- Outer race of a gearbox bearing with two rows of rollers. Axial positions are from the middle of its 40 mm housing seat, front positive.
- Housing: 190 mm H7 bore. Shoulder at −20 mm, open inside 183 mm, fillet up to 1.1 mm.
- A spacing ring bears on the front face at +16.5 mm, from 181.5 mm diameter outward.
- Rollers: 9 mm diameter on a 161.5 mm inner track, with 0.1 mm radial clearance. They touch from 3.5 to 14.3 mm each side of the middle and shift 2 mm either way.
- A split wire ring, 0.8 mm thick, must seat at the middle at 181 mm outside diameter. It is 182.5 mm when free and enters from the back.
- Oil arrives at the middle, from a port at an unknown angle, and must reach the space between the rows.
- Peak load 467.5 kN radial, 19.8 kN on the worst roller. Oil at 100 °C.
- 3,000 a year.

The race must be plain, because the rollers slide along it. Its diameter is 161.5 + 2 × 9 + 0.1 = 179.6 mm, which leaves a 5.2 mm wall.

I turn it from 100Cr6 tube, cut the grooves and holes soft, harden it to 61 HRC, then grind the faces, outside and raceway.

- **Front edge:** the chamfer is only 0.2 mm, so the raceway runs to 16.3 mm, exactly where the shifted front row's contact ends.
- **Back:** a cone 3 mm long opens to 182.6 mm, just over the free wire ring, and closes it as the ring is pushed on.
- **Wire seat:** 1 mm wide and 0.7 mm deep, at the middle.
- **Oil:** an outside groove 1 mm deep catches the port at any angle. Three 3 mm holes lead inward and reach 1.5 mm from the middle, up to the shifted rollers' contact but not into it.
- **Outside corners:** 1.6 mm, to clear the housing fillet.

CAD program (CadQuery, mm):

```python
"""Outer ring."""

import cadquery as cq

OUTSIDE = 190
WIDTH = 40
CORNER = 1.6
EDGE = 0.2
LOOSE_W = 3.5  # width of the spacing ring in front, kept thin, which leaves the outer ring raceway for the forward float
OUTER_RACE = 179.6
OUTER_FRONT = WIDTH / 2 - LOOSE_W
LEAD_IN_L, LEAD_IN = 3, 1.5  # cone at the back, closes the free retaining ring
OIL_GROOVE_R, OIL_GROOVE = 6, 1  # on the middle of the full width
OIL_HOLES, OIL_HOLE_D = 3, 3  # between the rows' paths, open on both sides of the retaining ring
SEAT_D, SEAT_W = 181, 1  # groove for the retaining ring

ring = (
    cq.Workplane("XZ")
    .polyline(
        [
            (OUTER_RACE / 2 + LEAD_IN, -WIDTH / 2),
            (OUTSIDE / 2, -WIDTH / 2),
            (OUTSIDE / 2, OUTER_FRONT),
            (OUTER_RACE / 2 + EDGE, OUTER_FRONT),
            (OUTER_RACE / 2, OUTER_FRONT - EDGE),
            (OUTER_RACE / 2, -WIDTH / 2 + LEAD_IN_L),
        ]
    )
    .close()
    .revolve(360, (0, 0, 0), (0, 1, 0))
    .edges(cq.selectors.RadiusNthSelector(-1))
    .fillet(CORNER)
)

oil_groove = (
    cq.Workplane("XZ")
    .moveTo(OUTSIDE / 2 - OIL_GROOVE + OIL_GROOVE_R, 0)
    .circle(OIL_GROOVE_R)
    .revolve(360, (0, 0, 0), (0, 1, 0))
)
seat = cq.Workplane("XY").circle(SEAT_D / 2).extrude(SEAT_W / 2, both=True)
ring = ring.cut(oil_groove).cut(seat)

oil_hole = cq.Workplane("YZ").circle(OIL_HOLE_D / 2).extrude(OUTSIDE / 2)
for i in range(OIL_HOLES):
    ring = ring.cut(oil_hole.rotate((0, 0, 0), (0, 0, 1), i * 360 / OIL_HOLES))

result = ring
```
